The body of a two-finger gripper that holds cups and pitchers; 600 a year. Datum: centre of its rear end, z forward.

- Rear: a plate's spigot, 67.9 across and 9 long, with O-ring; four M3 radial screws at z = 4.5, at 20° and every 90°.
- Servo, 36 across and 72 long, face at z = 83: 21.9 pilot, two M3 threads on a 28 circle along x.
- Its pinion, 20 across, spans z = 92 to 100.
- Two 9.96 mm racks along x at y = ±13, z = 96, travel ±8. Each runs in two 12 x 6 bushes behind two 14 x 3 seals. A 6 mm runner on each points forward and stops its turning.
- An 18 x 42 plate holds each side's seals: M3 at y = 0, z = 91 and 101.
- Front cover: O-ring of 44 bore, 1.5 cord; M3 at (±12, ±28).
- 4 mm cable in a 7 mm grommet hole, z = 40, toward -x.
- Grip: up to 156 N if the servo stalls, 130 mm ahead of the racks. Wet cleaning.

I turn the body from 6061-T6 bar, 74 mm across and 112 long, then mill and bore the head in one clamping so that the rack bores stay parallel. Paint protects the outside.

The rear is a 68 mm bore with a 3 mm wall, which holds the servo and seats the plate. The solid head is 29 mm long. A blind 22 mm pocket centres the servo and clears the pinion.

Flats at x = ±30 give the seals and their plates a square face. Behind each seal sits a bush, so each rack's two bushes are 48 mm apart between centres. A stalled grip of 156 N at 130 mm loads each with about 156 x 130 / 48 = 423 N, or 7 MPa on its 10 x 6 mm bearing area.

Two slots, 22 mm long and 6.06 wide, open to the front. They guide the runners and end the travel at 16 mm. The servo's screws also go in from the front, with their heads 5 mm deep. One ring groove, 1.2 mm deep, surrounds slots and screws, so the cover seals them all.

The part in CadQuery (millimetres):

```python
"""Gripper body."""

import math
import cadquery as cq

LEAD_IN = 0.5
M3_CLEAR, M3_CORE, M3_COUNTERBORE, M3_COUNTERSINK = 3.4, 2.5, 6, 7
RADIAL_THREAD, RADIAL_DRILL = 6.5, 7.5
TOOL_ANGLE = 20
GRIP_R, GRIP_BORE = 37, 68
GRIP_TURN = -90  # the gripper's turn on the arm, which brings the cable out beside the cup or pitcher
GRIP_RIM = 3
GRIP_SCREWS_AT = 7.5
GRIP_BODY_L, GRIP_HEAD_L, GRIP_FLAT_X, GRIP_FLAT_L = 112, 29, 30, 27
SERVO_PILOT = 22
SERVO_CIRCLE = 28
SERVO_SCREW_SEAT = 5
GROMMET_AT, GROMMET_HOLE = 40, 7
MODULE = 1
PINION_TEETH = 18
PINION_W = 8
PITCH_R = MODULE * PINION_TEETH / 2
JAW_D = 10
JAW_TRAVEL = 16
JAW_DEPTH = 16
JAW_WAY = 10.5
JAW_Y = PITCH_R - MODULE + JAW_D / 2
BUSH_D = 12
BUSH_L = 6
JAW_SEAL_D = 14
JAW_SEAL_W = 3
RUNNER_D = 6
RUNNER_PLAY = 0.06
PINION_AT = GRIP_HEAD_L - JAW_DEPTH - PINION_W / 2  # from the servo's face
COVER_SCREWS = (24, 56)
COVER_RING_D, COVER_GROOVE_W, COVER_GROOVE_DEPTH = 44, 2, 1.2
RETAINER_SCREWS = 10


def radial(r, z, angle):
    """A workplane on the side of a cylinder, with its normal pointing outward and its y up."""
    a = math.radians(angle)
    c, s = math.cos(a), math.sin(a)
    return cq.Workplane(cq.Plane(origin=(r * c, r * s, z), xDir=(-s, c, 0), normal=(c, s, 0)))


def blind_hole(d, depth, core, drill_depth):
    """A threaded blind hole down from z = 0, on a deeper core with its drill point."""
    return (
        cq.Workplane("XZ")
        .polyline([(0, 0), (d / 2, 0), (d / 2, -depth), (core / 2, -depth), (core / 2, -drill_depth),
                   (0, -drill_depth - 0.3 * core)])
        .close()
        .revolve(360, (0, 0), (0, 1))
        .val()
    )


def gripper_body():
    floor = GRIP_BODY_L - GRIP_HEAD_L
    roof = floor + PINION_AT + PINION_W + 1
    return (
        cq.Workplane("XZ")
        .moveTo(GRIP_BORE / 2 + LEAD_IN, 0)
        .lineTo(GRIP_R, 0)
        .lineTo(GRIP_R, GRIP_BODY_L)
        .lineTo(0, GRIP_BODY_L)
        .lineTo(0, roof)
        .lineTo(SERVO_PILOT / 2, roof)
        .lineTo(SERVO_PILOT / 2, floor)
        .lineTo(GRIP_BORE / 2 - 1, floor)
        .tangentArcPoint((1, -1))
        .lineTo(GRIP_BORE / 2, LEAD_IN)
        .close()
        .revolve(360, (0, 0), (0, 1))
    )


JAW_MOUTHS = [(JAW_Y, 0), (-JAW_Y, 0)]
RETAINER_HOLES = [(0, RETAINER_SCREWS / 2), (0, -RETAINER_SCREWS / 2)]

nose = cq.Workplane("XY", origin=(0, 0, GRIP_BODY_L))
m3_thread = blind_hole(3, RADIAL_THREAD, M3_CORE, RADIAL_DRILL)

part = gripper_body()
for angle in (0, 180):
    part = (
        part.copyWorkplane(radial(GRIP_FLAT_X, GRIP_BODY_L, angle))
        .rect(2 * GRIP_R, 2 * GRIP_FLAT_L)
        .cutBlind(GRIP_R)
    )

# jaw ways, right through from flat to flat
part = (
    part.copyWorkplane(radial(GRIP_FLAT_X, GRIP_BODY_L - JAW_DEPTH, 0))
    .pushPoints(JAW_MOUTHS)
    .hole(JAW_WAY, 2 * GRIP_FLAT_X)
)

# bush and seal seats, and the retainer's screws
for angle in (0, 180):
    part = (
        part.copyWorkplane(radial(GRIP_FLAT_X, GRIP_BODY_L - JAW_DEPTH, angle))
        .pushPoints(JAW_MOUTHS)
        .hole(BUSH_D, JAW_SEAL_W + BUSH_L)
        .pushPoints(JAW_MOUTHS)
        .cskHole(JAW_SEAL_D, JAW_SEAL_D + 0.6, 90, JAW_SEAL_W)
        .pushPoints(RETAINER_HOLES)
        .cutEach(lambda loc: m3_thread.moved(loc), True)
    )

# runner slots, cover groove, servo and cover screws
part = (
    part.copyWorkplane(nose)
    .pushPoints([(0, JAW_Y), (0, -JAW_Y)])
    .slot2D(JAW_TRAVEL + RUNNER_D, RUNNER_D + RUNNER_PLAY)
    .cutBlind(-JAW_DEPTH)
    .copyWorkplane(nose)
    .circle(COVER_RING_D / 2 + COVER_GROOVE_W)
    .circle(COVER_RING_D / 2)
    .cutBlind(-COVER_GROOVE_DEPTH)
    .copyWorkplane(nose)
    .pushPoints([(SERVO_CIRCLE / 2, 0), (-SERVO_CIRCLE / 2, 0)])
    .cboreHole(M3_CLEAR, M3_COUNTERBORE, SERVO_SCREW_SEAT, GRIP_HEAD_L)
    .copyWorkplane(nose)
    .rarray(*COVER_SCREWS, 2, 2)
    .cutEach(lambda loc: m3_thread.moved(loc), True)
)

for k in range(4):
    part = (
        part.copyWorkplane(radial(GRIP_R, GRIP_SCREWS_AT - GRIP_RIM, TOOL_ANGLE + 90 * k))
        .pushPoints([(0, 0)])
        .cskHole(M3_CLEAR, M3_COUNTERSINK, 90, 5)
    )

part = (
    part.copyWorkplane(radial(GRIP_R, GROMMET_AT, 90 - GRIP_TURN))
    .pushPoints([(0, 0)])
    .hole(GROMMET_HOLE, 5)
)

result = part
```
